Closes the outer side of a robot's hub-motor wheel, and carries one of its two bearings. It turns with the wheel.

- Datum: wheel axis and tyre middle, outward positive, in mm.
- Rim: face at 20, bore 120, six M4 threads on a 128 circle.
- Tyre: leaves a bore of 142.6 outside the rim's face.
- Bearing 6003 (35 outside, 10 wide) from 30 to 40. Its outer ring turns with the cover. The fixed axle ends at 40.
- Brake armature, 68 across, bore 38: its back lies at 30, held by three M3 screws on a 54 circle.
- Motor windings reach out to 16 at diameters of 72 to 104.
- The frame leaves room up to 48.
- Loads: 690 N radially on the bearing, 5 N·m from the brake.
- Wet floors and knocks. Needed: 600 a year.

Bearing seat and rim spigot must run true to each other, so the cover is turned from 6061-T6 bar. A spigot 2 mm long and 119.96 across centres it in the rim. A 4 mm flange, 142 across, fits inside the tyre and takes six M4 screws.

The bearing's outer ring turns with the load standing still, so it would creep in a loose seat; the bore is 34.98 for a press fit. Behind it, a 28 mm recess, 1.5 deep, keeps the metal off the inner ring and the axle's end.

The outside is a cone that ends at 44, closed by 2.5 mm of metal, so no seal is needed on this side. Inside, the wall slopes from 112 across to a flat face at 30 for the armature. Its three M3 threads are 9 deep and blind, with 3.5 mm left outside the drilled holes. Each carries 5 N·m / 27 mm / 3 = 62 N. The outside is powder coated.

The part in CadQuery (millimetres):

```python
"""Outer hub cover."""

import math
import cadquery as cq

OUTER_CONE = ((59, 26), (44, 44))
RIM_HALF = 20
RIM_BORE_R = 60
HUB_FLANGE_R, HUB_FLANGE_T, HUB_SPIGOT, HUB_SCREW_R, HUB_SCREWS = 71, 4, 2, 64, 6
BEARING_OD = 35
BEARING_W = 10
BEARING_ZS = (-29, 30)
BEARING_SEAT_R = BEARING_OD / 2 - 0.01
BRAKE_D = 68
ARMATURE_SCREW_R = 27
ARMATURE_THREAD = 9
PITCH = {3: 0.5, 4: 0.7, 5: 0.8, 6: 1, 8: 1.25, 10: 1.5, 12: 1.75, 20: 1.5}
CLEAR = {3: 3.4, 4: 4.5, 5: 5.5, 6: 6.6, 8: 9}


def polar(radius, angle):
    return radius * math.sin(math.radians(angle)), -radius * math.cos(math.radians(angle))


HUB_HOLES = [polar(HUB_SCREW_R, 360 * k / HUB_SCREWS) for k in range(HUB_SCREWS)]
ARMATURE_SCREWS = [polar(ARMATURE_SCREW_R, a) for a in range(30, 360, 120)]
SPIGOT_Z, FLANGE_Z, FIT = RIM_HALF - HUB_SPIGOT, RIM_HALF + HUB_FLANGE_T, 0.02
OUTER_COVER_RIM = ((RIM_BORE_R - 0.5, SPIGOT_Z), (RIM_BORE_R - FIT, SPIGOT_Z + 0.5), (RIM_BORE_R - FIT, RIM_HALF), (HUB_FLANGE_R, RIM_HALF), (HUB_FLANGE_R, FLANGE_Z))
OUTER_COVER_CONE = ((OUTER_CONE[0][0], FLANGE_Z), OUTER_CONE[0], OUTER_CONE[1])
OUTER_COVER_BORE = ((56, SPIGOT_Z), (56, 21), (BRAKE_D / 2 + 2, BEARING_ZS[1]), (BEARING_SEAT_R + 0.5, BEARING_ZS[1]), (BEARING_SEAT_R, BEARING_ZS[1] + 0.5),
                    (BEARING_SEAT_R, BEARING_ZS[1] + BEARING_W), (14, BEARING_ZS[1] + BEARING_W), (14, BEARING_ZS[1] + BEARING_W + 1.5))


def bore(points, z, d, depth):
    """Cylinders to cut from height z, upwards where depth is positive."""
    return cq.Workplane("XY", origin=(0, 0, z)).pushPoints(points).circle(d / 2).extrude(depth)


def tap(points, z, d, depth):
    """A blind thread with three pitches of core hole under it."""
    return bore(points, z, d, depth).union(bore(points, z, d - PITCH[d], depth + 3 * PITCH[d]))


cover = (
    cq.Workplane("XZ")
    .polyline([*OUTER_COVER_RIM, *OUTER_COVER_CONE, (0, OUTER_CONE[1][1]), (0, OUTER_COVER_BORE[-1][1]), *OUTER_COVER_BORE[::-1]])
    .close()
    .revolve(360, (0, 0, 0), (0, 1, 0))
    .cut(bore(HUB_HOLES, FLANGE_Z, CLEAR[4], -HUB_FLANGE_T))
    .cut(tap(ARMATURE_SCREWS, BEARING_ZS[1], 3, ARMATURE_THREAD))
)

result = cover
```
